Datum: robot's centre on the floor, y rearward, z up. This is the robot's front skin. It moves 4 mm back and yaws 1.3° to report hits.

- Below: a strip, top face z 19.5, outer radius 160. Its six screw spigots end at z 21.85, at (±58, −131), (±116, −84) and (±143.5, −15). Thread-forming screws of 2.2 x 9.5 mm reach 7.5 mm beyond them. Fixed guides, top face z 21.8, lie between the strip and the bumper's lugs.
- Behind: a fixed deck of radius 147.5, face z 78. The side shell, radius 158.7, starts at y 27.5 at z 21 and leans forward 1 in 3.
- Two 6 mm coil springs push forward at x ±58, y −127, z 30.35.
- Switch levers at x ±46.5, z 24 to 28 close at y −124.1.
- A 63.6 x 29.6 mm sensor pane is glued behind a 60 x 26 mm opening at y −147.5, z 46, and needs a wide view.
- A wall sensor looks toward −x at y −60, z 44.

Worst hit: 3.25 kg at 0.3 m/s, 0.15 J. 60,000 a year.

A thin, tough skin with many features on its inside suits moulded ABS. The wall is 2 mm, from z 19.5 to 77.5.

Travel sets the gaps. The top opening has a radius of 152, which leaves at least 4.3 mm to the deck for 4 mm of movement. The rear ends stop 7 mm ahead of the side shell, so 3 mm remain after a straight hit.

A raised band of radius 160 at the foot meets furniture before the skin does. Six lugs take the strip's screws, and ribs tie them to the wall so that a hit does not bend them. Ribs at x ±46.5 work the switches. They are drawn to y −127.4 at z 75.5, where the top opening cuts them short, and their draft over some 50 mm sets them back by 0.2 mm, to y −127.6 at the levers. A straight hit thus takes them 0.5 mm past the closing point. A hit on a flank turns the bumper about the far spigot at x 116 and moves the near rib (116 + 46.5) × sin 1.3° = 3.7 mm, which takes it 0.2 mm past. Ribs that stood at y −128.1 there would only just reach the closing point in a straight hit, and stop 0.3 mm short of it in one on a flank. Small tongues hold the springs.

All these ribs are 1.4 mm thick at the top. At 2.4 mm they would be thicker than the wall, and would leave sink marks on the front. Their draft is 0.2°, which leaves 1 mm at their foot; the wall's 0.6° would leave only 0.3 mm. With so little draft, the steel that forms them is polished along the pull.

The pane sits at the end of a funnel that opens to about 74 x 38 mm, with steps in its sill against stray light. A 22 x 11 mm window serves the wall sensor.

The part in CadQuery (millimetres):

```python
"""Bumper."""

import math
import cadquery as cq

DRAFT = 0.6  # degrees, on every wall along a pull except the ribs
SHUT_OFF = 4  # degrees, on edges at which one half of the mould shuts on the other
WALL = 2  # shells and floors
THIN = 1.8  # small housings
RIB = 0.7  # half the thickness of a rib at its top, where it is thickest: more would leave sink marks on the front
RIB_DRAFT = 0.2  # degrees, so that the ribs keep 1 mm at their foot
SMALL_COVE = 0.5
SMALL_PILOT = 1.7
SMALL_BOSS = 5
PILOT_DEPTH = 8.6
BODY_R = 160  # over the bumper's rubbing band
SKIN_R = 158.7  # bumper and shell, at their foot
RIM_R = 152
SHELL_Z = 21  # lower edge of the upper shell
SEAM_Y, SEAM_SLOPE, SEAM_GAP = 27.5, 1 / 3, 7  # slanted seam behind the bumper, at the shell's lower edge
SILL = 17  # the threshold that the robot climbs: the whole bumper passes over it
STRIP_Z = SILL + 0.5
BUMPER_Z, BUMPER_TOP = STRIP_Z + WALL, 77.5
BUMPER_TRAVEL = 4
BAND_Z, BAND_END = 23, 1.5
GUIDE_TOP = BUMPER_Z + 0.3 + WALL
BUMPER_SCREWS = [(s * x, y) for s in (1, -1) for x, y in ((58, -131), (116, -84), (143.5, -15))]
BUMPER_SPRING_X, BUMPER_SPRING_Y = BUMPER_SCREWS[0][0], BUMPER_SCREWS[0][1] + 4
LUG_FOOT = GUIDE_TOP + 0.05
LUG_Z = LUG_FOOT + 10
WINDOW_Z, WINDOW_W, WINDOW_H, WINDOW_R = 46, 74, 38, 6
WINDOW_BLEND, WINDOW_STEPS = 1.2, 3  # round its mouth, and in its sill
PANE_Y = -147.5
PANE_W = 60
PANE_H = 26
BUMP_SWITCH = (42, -118)
FINGER_X = 46.5
SWITCH_PRESSED = 6.1
SIDE_EYE_Y, SIDE_EYE_Z, SIDE_EYE = -60, 44, (22, 11)  # wall sensor and its window, on the right


def lean(height, draft=DRAFT):
    """How far a drafted wall leans over a height."""
    return height * math.tan(math.radians(draft))


def block(x0, x1, y0, y1, z0, z1, draft=DRAFT):
    """A block that has its full size at z0 and leans in toward z1."""
    plane = cq.Workplane("XY", origin=((x0 + x1) / 2, (y0 + y1) / 2, z0))
    return plane.rect(x1 - x0, y1 - y0).extrude(z1 - z0, taper=draft)


def turned(*points):
    """A solid of revolution about z from its half section (r, z)."""
    return cq.Workplane("XZ").polyline(points).close().revolve(360, (0, 0, 0), (0, 1, 0))


def both(solid):
    """A solid of the robot's left side, on either side."""
    return solid.mirror("YZ", union=True)


def seam_y(z):
    return SEAM_Y - (z - SHELL_Z) * SEAM_SLOPE


def ahead_of_seam(gap=0):
    outline = [(-200, 0), (seam_y(0) - gap, 0), (seam_y(90) - gap, 90), (-200, 90)]
    return cq.Workplane("YZ").polyline(outline).close().extrude(200, both=True)


def bumper_room(z0, z1):
    inside = SKIN_R - WALL
    return turned((0, z0), (inside - lean(z0 - BUMPER_Z), z0), (inside - lean(z1 - BUMPER_Z), z1), (0, z1))


def ribbed_bumper_room():
    """The room between the ribs that tie the lugs to the wall, with coves at their roots"""
    under, (end_x, end_y) = BUMPER_TOP - WALL, BUMPER_SCREWS[2]
    ties = [(x - RIB, x + RIB, -BODY_R, y) for x, y in BUMPER_SCREWS[:2]] + [(end_x, BODY_R, end_y - RIB, end_y + RIB)]
    ties.append((FINGER_X - RIB, FINGER_X + RIB, -BODY_R, BUMP_SWITCH[1] - SWITCH_PRESSED - BUMPER_TRAVEL + 0.7))  # works a switch: 0.5 past its closing point, and 0.2 for the draft
    room = bumper_room(LUG_FOOT, under)
    for tie in ties:
        room = room.cut(both(block(*tie, under, LUG_FOOT, RIB_DRAFT)))

    def is_root(edge):
        c = edge.Center()
        return LUG_FOOT + 1 < c.z < under - 1 and math.hypot(c.x, c.y) > RIM_R and c.y < end_y + 2 * RIB

    coves = room.edges(">Z").vals() + room.edges().filter(is_root).vals()
    return room.newObject(coves).fillet(SMALL_COVE).union(bumper_room(BUMPER_Z, LUG_FOOT))


def bumper_opening():
    foot_r = RIM_R - lean(BUMPER_TOP - LUG_Z, SHUT_OFF)
    return turned((0, LUG_Z), (foot_r, LUG_Z), (RIM_R, BUMPER_TOP), (0, BUMPER_TOP))


def window_outline(depth, grow=0):
    """The funnel of the front window, from its mouth (depth 0) to the pane (1)."""
    width, height = WINDOW_W + (PANE_W - WINDOW_W) * depth, WINDOW_H + (PANE_H - WINDOW_H) * depth
    return cq.Sketch().rect(width + 2 * grow, height + 2 * grow).vertices().fillet(WINDOW_R - 2 * depth + grow)


def funnel(grow):
    levels = ((1, -PANE_Y), (0, SKIN_R - 3), (-0.1, BODY_R + 1))
    outlines = [window_outline(depth, grow).moved(cq.Location(cq.Vector(0, 0, out))) for depth, out in levels]
    return cq.Workplane("XZ", origin=(0, 0, WINDOW_Z)).placeSketch(*outlines).loft(ruled=True)


def window_steps():
    """Steps in the window's sill, which catch stray light."""
    deep, rise, foot = (SKIN_R - 3 + PANE_Y) / WINDOW_STEPS, (WINDOW_H - PANE_H) / 2 / WINDOW_STEPS, WINDOW_Z - PANE_H / 2
    return [
        block(4 - PANE_W / 2, PANE_W / 2 - 4, PANE_Y - (k + 1) * deep, PANE_Y, foot - (k + 2) * rise, foot - (k + 0.5) * rise, 0).intersect(funnel(0.5))
        for k in range(WINDOW_STEPS - 1)
    ]


crest = SKIN_R - lean(BUMPER_TOP - BUMPER_Z)
form = turned((0, BUMPER_Z), (SKIN_R, BUMPER_Z), (crest, BUMPER_TOP), (0, BUMPER_TOP)).faces(">Z").edges().fillet(2.5)
band = turned((RIM_R, BUMPER_Z), (BODY_R, BUMPER_Z), (BODY_R - 0.1, BAND_Z), (SKIN_R - 0.5, BAND_Z + 1.6), (RIM_R, BAND_Z + 1.6))
spring_y = BUMPER_SCREWS[0][1]

bumper = form.cut(funnel(0))
bumper = bumper.faces("%CONE").edges().filter(lambda e: e.BoundingBox().ymax < PANE_Y).fillet(WINDOW_BLEND)
bumper = (
    bumper.union(band.intersect(block(-170, 170, -170, BAND_END, BUMPER_Z, 30)))
    .cut(ribbed_bumper_room().cut(funnel(THIN)))
    .cut(bumper_opening().cut(funnel(THIN)))
    .intersect(ahead_of_seam(SEAM_GAP))
)
for step in window_steps():
    bumper = bumper.union(step)

# screw lugs, with seats for the springs
lug_r = (SMALL_BOSS + 0.6) / 2
lug = turned((0, LUG_FOOT), (lug_r - lean(LUG_Z - LUG_FOOT), LUG_FOOT), (lug_r, LUG_Z), (0, LUG_Z))
for x, y in BUMPER_SCREWS:
    bumper = bumper.union(lug.translate((x, y, 0)))
bumper = bumper.union(both(block(BUMPER_SPRING_X - 3.4, BUMPER_SPRING_X + 3.4, spring_y + 1.2, BUMPER_SPRING_Y, LUG_Z, LUG_FOOT)))
bumper = bumper.union(both(block(BUMPER_SPRING_X - 0.7, BUMPER_SPRING_X + 0.7, BUMPER_SPRING_Y - 1, BUMPER_SPRING_Y + 4, LUG_Z - 3, LUG_Z, 0)))  # tongues in the springs

pilot_r, pilot_top = (SMALL_PILOT + lean(PILOT_DEPTH)) / 2, LUG_FOOT + PILOT_DEPTH
pilot = turned((0, LUG_FOOT), (pilot_r, LUG_FOOT), (pilot_r - lean(PILOT_DEPTH), pilot_top), (0, pilot_top))
for x, y in BUMPER_SCREWS:
    bumper = bumper.cut(pilot.translate((x, y, 0)))

# wall sensor's window
side_eye = (
    cq.Workplane("YZ", origin=(-BODY_R, SIDE_EYE_Y, SIDE_EYE_Z))
    .placeSketch(cq.Sketch().rect(*SIDE_EYE).vertices().fillet(3))
    .extrude(BODY_R - 136, taper=DRAFT)
)
result = bumper.cut(side_eye)
```
